- Links a gantry's carriage to the table ahead of it: passes the push along x, carries the table's rear edge, and leaves the table free to tilt and to shift 1 mm either way in y.
- Datum: centre of the carriage base's underside. The table's underside is level with it.
- Base: M5 threads at x = −46 and 20, y = ±15; 5 mm dowels at the same x, y = 0, 8 mm proud.
- Table: a 16 mm square bronze block hangs at (−38, −104). At (−38, −42) hangs an 8 mm shoulder screw with a washer 1.5 mm thick.
- Room: 18 mm below the base, screw heads included, but only 10 mm from y = −51 to −69, over a cylinder's barrel; forward to y = −135; ahead of the base, whose front edge is at y = −24, nothing past x = −9.
- Worst loads: 950 N along x at the bronze block, 50 N down at the washer.
- One a year.

The push arrives 104 mm ahead of the base's centre, so the piece is an 86 x 46 mm head with a tongue 36 mm wide reaching to y = −128. It is 8 mm thick and milled from 6061-T6.

The tongue's top is relieved by 1.5 mm from y = −26 on. Only the washer then touches the table, which can tilt on it. Where the relief begins, 950 N x 78 mm on 6.5 x 36² / 6 = 1,404 mm³ gives 53 MPa, well inside the alloy's yield. The 10 mm wall beside the bronze block's slot is worse off: if it stood alone, 950 N x 18 mm on 108 mm³ would give 158 MPa, still below yield.

A slot 16.05 mm wide holds the bronze block in x and lets it slide 2 mm either way in y. The shoulder screw has a 10 mm hole, which limits that to 1 mm. Two dowel holes take the push, so the M5 screws only clamp. The dowel holes' 0.5 mm lead-in is in the top face, because the dowels enter from above; on the underside it would not guide them. The inner corner has a 7 mm radius.

The model, in FreeCAD:

```python
"""Strap. Hangs under the carriage base, which is z = 0. Its slot takes the table's push along X, and its tongue carries the table's rear edge, free in Y."""

import math

import FreeCAD as App
import Part
from FreeCAD import Vector

BOTH = (-1, 1)
CLEARANCE = {3: 3.4, 4: 4.5, 5: 5.5, 6: 6.6, 8: 9.0}
SLIDE_PLAY = 0.05  # in the milled slides
DOWEL_SLIP = 5.05
LEAD_IN, INSIDE_R = 0.5, 7
FRONT_Y = -110
STRAP_T, STRAP_RELIEF, STRAP_HEAD, STRAP_HOLES, STRAP_X = 8, 1.5, (86, 46), (66, 30), -13  # under the carriage base
TONGUE_W, TONGUE_ROOT, TONGUE_TIP = 36, -26, -128  # the tongue's width, the y where its relief begins, and the y where it ends
DRIVE_X = -38
DRIVE_Y = 6
DRIVE_W = 16
DRIVE_FLOAT = 2
REST_Y = 68
REST_HOLE_D = 10


def grid(along_x, along_y, x=0, y=0):
    """The four corners of a hole pattern about (x, y)."""
    return [(x + i * along_x / 2, y + j * along_y / 2) for i in BOTH for j in BOTH]


STRAP_XY = grid(*STRAP_HOLES, STRAP_X)
STRAP_DOWEL_XY = [(STRAP_X + s * STRAP_HOLES[0] / 2, 0) for s in BOTH]


def holes(points, d, depth):
    """Plain holes down from z = 0."""
    return [Part.makeCylinder(d / 2, depth, Vector(x, y, -depth)) for x, y in points]


def sunk_cones(points, d, mouth):
    """90 degree cones at the mouths of holes."""
    depth = (mouth - d) / 2
    return [Part.makeCone(d / 2, mouth / 2, depth, Vector(x, y, -depth)) for x, y in points]


def seats(points, d, depth):
    """H7 holes with a lead-in."""
    return holes(points, d, depth) + sunk_cones(points, d, d + 2 * LEAD_IN)


def plate(edges):
    """The closed outline, extruded down through the strap's thickness."""
    return Part.Face(Part.Wire(edges)).extrude(Vector(0, 0, -STRAP_T))


# The head and the tongue, with the inside corner rounded
left, right = STRAP_X - STRAP_HEAD[0] / 2, STRAP_X + STRAP_HEAD[0] / 2
back, front = STRAP_HEAD[1] / 2, -STRAP_HEAD[1] / 2
tongue_left, tongue_right = DRIVE_X - TONGUE_W / 2, DRIVE_X + TONGUE_W / 2  # tongue_left is flush with the head
arc_start = Vector(tongue_right, front - INSIDE_R, 0)
arc_end = Vector(tongue_right + INSIDE_R, front, 0)
bulge = INSIDE_R * (1 - math.sqrt(0.5))
arc_middle = Vector(tongue_right + bulge, front - bulge, 0)

outline = Part.makePolygon([
    arc_end,
    Vector(right, front, 0),
    Vector(right, back, 0),
    Vector(left, back, 0),
    Vector(tongue_left, TONGUE_TIP, 0),
    Vector(tongue_right, TONGUE_TIP, 0),
    arc_start,
])
strap = plate(outline.Edges + [Part.Arc(arc_start, arc_middle, arc_end).toShape()])

# The slot, long in Y
slot_y = FRONT_Y + DRIVE_Y
slot_r = (DRIVE_W + SLIDE_PLAY) / 2
low, high = [slot_y + s * (DRIVE_W + 2 * DRIVE_FLOAT) / 2 for s in BOTH]
a, b = Vector(DRIVE_X + slot_r, low, 0), Vector(DRIVE_X + slot_r, high, 0)
c, d = Vector(DRIVE_X - slot_r, high, 0), Vector(DRIVE_X - slot_r, low, 0)
slot = plate([
    Part.LineSegment(a, b).toShape(),
    Part.Arc(b, Vector(DRIVE_X, high + slot_r, 0), c).toShape(),
    Part.LineSegment(c, d).toShape(),
    Part.Arc(d, Vector(DRIVE_X, low - slot_r, 0), a).toShape(),
])
strap = strap.cut(slot)

relief = Part.makeBox(2 * STRAP_HEAD[0], -TONGUE_TIP, STRAP_RELIEF,
                      Vector(STRAP_X - STRAP_HEAD[0], TONGUE_ROOT + TONGUE_TIP, -STRAP_RELIEF))
strap = strap.cut(relief)

tools = holes(STRAP_XY, CLEARANCE[5], STRAP_T)
tools += holes([(DRIVE_X, FRONT_Y + REST_Y)], REST_HOLE_D, STRAP_T)
tools += seats(STRAP_DOWEL_XY, DOWEL_SLIP, STRAP_T)  # the dowels enter from above
for tool in tools:
    strap = strap.cut(tool)

result = strap.removeSplitter()
Part.show(result)
```
